Damp air inside a bench bath must be kept from cold metal, and heat from leaking between the two sides of its Peltier module. From the centre of the heat sink's top (z up, mm), the 40 x 40 module lies at z 3.5 to 7.3 on a pad of its own size, under an 82 x 58 x 6 plate with 5 mm corners and 8 mm stubs reaching down at (±25, 0); a skirt of the plate's outline continues from z 15.3 to a flange at z 25.3, and 6 mm posts stand at (±25, ±37.5). Leads run forward from the module at x ±17, from a switch in the plate at x 33.5 and from a sensor at (−31, −8.5), while a second switch, 7.7 wide and 3.7 high, lies on the sink at x 0, y −40.5 to −20.5; parts reach 105 °C, and 3,000 sets are built yearly.

One soft cup can close round all these parts, so it is moulded in closed-cell silicone sponge, which stands 105 °C. Its cavity takes the plate and the skirt. The 4.7 mm walls bring it to 68 mm front to back, just inside the 69 mm between the posts.

It is made slightly too tall at both levels. The floor is 8 mm thick in a 7.3 mm gap, and the rim stands at 26 mm under a flange at 25.3 mm, so both are pressed shut.

A 40 mm square window places the module over the sink's pad, and a 9 mm wide slot clears the stubs. Channels open to the front let the leads out. The channel over the sink's switch is 3.3 mm high for a 3.7 mm switch, which holds it down on the metal. Walls, window and channels have 1° of draft for a two-plate mould.

The model, in build123d:

```python
"""Insulator. A foam cup that keeps the case's air from the spreader and the collar's skirt. Its window lines the module up with the sink's pad."""

from functools import cache
from build123d import *

PITCH_Y = 17
SPREADER_W = 82
SPREADER_D = 58
SPREADER_R = 5
MODULE = 40
MODULE_LEADS = 34
SINK_W = 82
CLAMP_X = 25
STUB_D = 8
CUTOUT_X, CUTOUT_W, CUTOUT_L, CUTOUT_T = 33.5, 8, 20, 3.8
SENSOR_D = 3
PROBE_HOLES = [(side * 31, side * PITCH_Y / 2) for side in (-1, 1)]
FOAM_T, FOAM_WALL, FOAM_H, FOAM_DRAFT = 8, 5, 26, 1
SINK_CUTOUT_Y = 0.5 - SINK_W / 2


@cache
def insulator_room():
    with BuildPart() as room:
        with BuildSketch(Plane.XY.offset(FOAM_T)):
            RectangleRounded(SPREADER_W, SPREADER_D, SPREADER_R)
        extrude(amount=FOAM_H - FOAM_T, taper=-FOAM_DRAFT)
    return room.part


room = insulator_room()
ways = [(0, SINK_CUTOUT_Y + CUTOUT_L + 1, CUTOUT_W, CUTOUT_T - 0.5),  # x, rear end, width and height: it presses the cut-out onto the sink
        (CUTOUT_X, 1 - SPREADER_D / 2, 5, FOAM_T + 3), (PROBE_HOLES[0][0], PROBE_HOLES[0][1] + 2, SENSOR_D + 0.3, FOAM_T),
        *[(side * MODULE_LEADS / 2, 1 - MODULE / 2, 2.2, FOAM_T) for side in (-1, 1)]]
with BuildPart() as foam:
    with BuildSketch(Plane.XY.offset(FOAM_H)):
        RectangleRounded(SPREADER_W + 2 * FOAM_WALL, SPREADER_D + 2 * FOAM_WALL, SPREADER_R + FOAM_WALL)
    extrude(amount=-FOAM_H, taper=FOAM_DRAFT)
    add(room, mode=Mode.SUBTRACT)
    with BuildSketch(Plane.XY.offset(FOAM_T)):
        Rectangle(MODULE, MODULE)
    extrude(amount=-FOAM_T, taper=-FOAM_DRAFT, mode=Mode.SUBTRACT)
    with BuildSketch():
        SlotCenterToCenter(2 * CLAMP_X, STUB_D + 1)
    extrude(amount=FOAM_T, taper=FOAM_DRAFT, mode=Mode.SUBTRACT)
    for x, y, width, height in ways:  # ways for the leads; the silicone that then closes their mouths is left out
        with BuildSketch(Plane((x, y, 0))):
            Rectangle(width, SPREADER_D / 2, align=(Align.CENTER, Align.MAX))
        extrude(amount=height, taper=FOAM_DRAFT, mode=Mode.SUBTRACT)

result = foam.part
```
